This is the moving rod of an oil damper for off-road use. Measure from the shoulder that the piston stack is clamped against, positive toward the outer eye.

On the negative side sits the stack, 26.5 mm thick with a 12 mm bore, then an M12 × 1.25 lock nut 14.4 mm high. At +273 mm the rod butts against the eye, which is tapped M12 × 1.25, 24 mm deep.

A 16 mm bush, a lip seal and a wiper sweep the surface between +61 and +261 mm, in grit and salt. When the wheel drops out, the nut pulls on the rod with 6 kN; landing loads bypass it. Slow oil needs an always-open way of 5 to 8 mm² from beyond the nut to the other side of the stack, opening within 10 mm of the shoulder. 20,000 a year.

Grit under a seal calls for a hard skin, and the threaded ends must stay tough. I use 42CrMo4: turned, induction hardened on the shank only, ground to 15.94 mm, then given 20 µm of hard chrome, which brings it to 15.98 mm for the 16 mm bush.

The piston end is 44 mm long: stack, nut and 3 mm to spare. Its plain seat is 11.96 mm, and the last 20 mm are threaded. The eye end is a 21 mm stud with a relief groove, so the shank's face seats squarely, and a centre hole for grinding.

Slow oil runs up a 6 mm bore, 52 mm deep, and out through a 2 mm cross hole 3 mm past the shoulder. Its two mouths give 6.3 mm². The bore leaves about 64 mm² in the piston thread, so 6 kN adds at most 94 MPa to the nut's tightening, still modest for this steel.

CAD program (FreeCAD, mm):

```python
"""Rod."""

import math
import FreeCAD as App
import Part
from FreeCAD import Vector

CAP_X = 43
RETAINER_X = 556
TUBE_L = 336
BORE = 41
SPIGOT_L = 26
RELIEF_W = 3.15
RELIEF = 2.4
EDGE = 0.5
LAND_PLAY = 0.04
PISTON = (BORE - 0.4, 16, 6, 5, 14.5, 3)
STUB_D = 12
CLAMP_T = 1
BACKUP_T = 3
THIN, THICK = 0.15, 0.2
MAIN_STACK = (36, 36, 36, 32, 32, 28, 28)
ROD_D, ROD_UNDER = 16, 0.06
STUB_THREAD_L = 20
STUB_OUT = 3
NUT_L = 14.4
STUD_D = 12
STUD_L = 21
BLEED_D, BLEED_L, JET_D, JET_Z = 6, 52, 2, 3
CENTRE_L = 4  # 60 degree centre hole in the stud
SPACER_L = 48
BUMPER_H = 8
BUMPER_IN = 4
BELL_L = 50
EYE_L = 34
EYE_IN = 2
TUBE_END_X = CAP_X + TUBE_L
ROD_END_X = RETAINER_X + BELL_L + EYE_IN - EYE_L
BUMPER_Z = SPIGOT_L + SPACER_L - BUMPER_IN
SHOULDER_X = TUBE_END_X - BUMPER_Z - BUMPER_H
ROD_L = ROD_END_X - SHOULDER_X
COMPRESSION_L, REBOUND_L = (BACKUP_T + CLAMP_T + len(MAIN_STACK) * t for t in (THIN, THICK))
STUB_L = round(COMPRESSION_L + REBOUND_L + PISTON[1] + NUT_L + STUB_OUT)


def half_section(*points):
    """Half section through (diameter, z) points."""
    outline = [Vector(d / 2, 0, z) for d, z in points]
    return Part.Face(Part.makePolygon(outline + outline[:1]))


def drill(z, d, depth):
    """A blind hole with the drill's point."""
    section = half_section((0, z), (d, z), (d, z + depth), (0, z + depth + 0.3 * d))
    return section.revolve(Vector(0, 0, 0), Vector(0, 0, 1), 360)


def rod_seat():
    """Outline of the piston's seat, from the end of the nut's thread."""
    seat, end = STUB_D - LAND_PLAY, STUB_THREAD_L - STUB_L
    return [(STUB_D, end), (seat, end + EDGE), (seat, 0)]


d = ROD_D - ROD_UNDER
stud_end = ROD_L + STUD_L
rod = half_section(
    (0, -STUB_L), (STUB_D - 2, -STUB_L), (STUB_D, 1 - STUB_L),
    *rod_seat(),
    (d - EDGE, 0), (d, EDGE), (d, ROD_L - 2 * EDGE), (d - EDGE, ROD_L),
    (STUD_D - RELIEF, ROD_L), (STUD_D - RELIEF, ROD_L + RELIEF_W), (STUD_D, ROD_L + RELIEF_W),
    (STUD_D, stud_end - 1), (STUD_D - 2, stud_end), (0, stud_end),
).revolve(Vector(0, 0, 0), Vector(0, 0, 1), 360)

centre_d = 2 * CENTRE_L * math.tan(math.radians(30))
centre = half_section(
    (0, stud_end - CENTRE_L), (centre_d, stud_end), (0, stud_end),
).revolve(Vector(0, 0, 0), Vector(0, 0, 1), 360)
jet = Part.makeCylinder(JET_D / 2, 2 * ROD_D, Vector(-ROD_D, 0, JET_Z), Vector(1, 0, 0))

result = rod.cut(centre).cut(drill(-STUB_L, BLEED_D, BLEED_L)).cut(jet)
Part.show(result)
```
